An engine hood of 2 mm aluminium is held by four hand screws, one at each of these tabs. It comes off every day for the engine checks.

Heights are from the top of the 4 mm steel deck on which the tab stands. The hood's side leans inward by 3 degrees, and its lower edge is 6 mm up. The M6 wing screw passes through the hood 41 mm up, from outside and square to the hood's side. The tab must lie flat against the inside of the hood there. The deck continues inward from the hood, not outward.

Reckon with 200 N sideways at one screw, when someone leans on the hood. It is outdoors, and the engine shakes it. 80 a year.

This is a small angle bracket: 3 mm S355, laser-cut and folded once, then welded to the deck by its foot.

The foot is 24 mm long and points inward, where the deck is. The upright leans inward by 3 degrees, so the fold goes to 93 degrees, slightly past square. That lays the tab flat on the hood, and the screw doesn't bend the thin aluminium when it is tightened. The upright runs 14 mm past the screw.

At 40 mm wide, the section at the fold has 40 x 3² / 6 = 60 mm³. The 200 N at 41 mm give 137 MPa there, well below the yield of 355.

The screw hole is a plain 6.6 mm. A thread in 3 mm sheet would have only three turns and would wear out with daily use, so a nut is welded on the back.

CAD program (build123d, mm):

```python
"""Hood tab."""

import math
from build123d import *

CLEAR = {3: 3.4, 4: 4.5, 6: 6.6, 8: 9, 10: 11, 12: 13.5, 16: 17.5}
TUB_Z = (200, 605)
DECK_T = 4
DECK_Z = TUB_Z[1] + DECK_T
HOOD_Z = 615
REAR_HOOD_T = 2
HOOD_LEAN = 3
HOOD_SCREW_Z = 35
X, Y, Z = Vector(1, 0, 0), Vector(0, 1, 0), Vector(0, 0, 1)


def less(point, origin):
    """A point as seen from an origin; a radius after its coordinates is kept."""
    return point[0] - origin[0], point[1] - origin[1], *point[2:]


def closed_face(arcs):
    """The face inside arcs (start, middle or None, end) that straight lines connect."""
    edges = []
    for (start, middle, end), following in zip(arcs, arcs[1:] + arcs[:1]):
        if middle is not None:
            edges.append(Edge.make_three_point_arc(start, middle, end))
        if (following[0] - end).length > 1e-6:
            edges.append(Edge.make_line(end, following[0]))
    face = Face(Wire(edges))
    return face if face.normal_at().Z > 0 else -face


def outline(*corners, about=(0, 0)):
    """A face from its corners, (x, y) or (x, y, radius)."""
    points, arcs = [Vector(*less(c, about)[:2]) for c in corners], []
    for k, (corner, p) in enumerate(zip(corners, points)):
        if len(corner) < 3 or not corner[2]:
            arcs.append((p, None, p))
            continue
        a, b = (points[k - 1] - p).normalized(), (points[(k + 1) % len(points)] - p).normalized()
        half, r = math.acos(a.dot(b)) / 2, corner[2]
        arcs.append((p + a * (r / math.tan(half)), p + (a + b).normalized() * (r / math.sin(half) - r), p + b * (r / math.tan(half))))
    return closed_face(arcs)


def strip(t, r, *line):
    """The section of a folded sheet: t thick to the left of the line, with the inner radius r, or that which a corner names."""
    points = [Vector(*p[:2]) for p in line]
    lefts = [Z.cross((b - a).normalized()) for a, b in zip(points, points[1:])]
    near, far = [], []
    for corner, p, a, b in zip(line, points, lefts[:1] + lefts, lefts + lefts[-1:]):
        q, turn, inner = p + (a + b) * (t / (1 + a.dot(b))), a.cross(b).Z, (*corner, r)[2]
        near.append((p.X, p.Y, (inner + t * (turn > 0)) * (abs(turn) > 1e-9)))
        far.append((q.X, q.Y, (inner + t * (turn < 0)) * (abs(turn) > 1e-9)))
    return outline(*near, *far[::-1])


def holes(d, *points, on=Plane.XY, depth=None):
    with Locations(on), Locations(*points):
        Hole(d / 2, depth)


def facing(origin, way, x=X):
    return Plane(origin, x_dir=x, z_dir=way)


TAB_FACE = facing((0, 0, 0), (math.cos(math.radians(HOOD_LEAN)), 0, math.sin(math.radians(HOOD_LEAN))), Y)

lean = math.radians(HOOD_LEAN)
high = HOOD_Z - DECK_Z + HOOD_SCREW_Z - REAR_HOOD_T * math.sin(lean)
with BuildPart() as tab:  # from its screw, which points along -x
    extrude(Plane.XZ * strip(3, 4, (high * math.tan(lean) - 24, -high), (high * math.tan(lean), -high), (-14 * math.tan(lean), 14)), 20, both=True)
    holes(CLEAR[6], (0, 0), on=TAB_FACE, depth=5)

result = tab.part
```
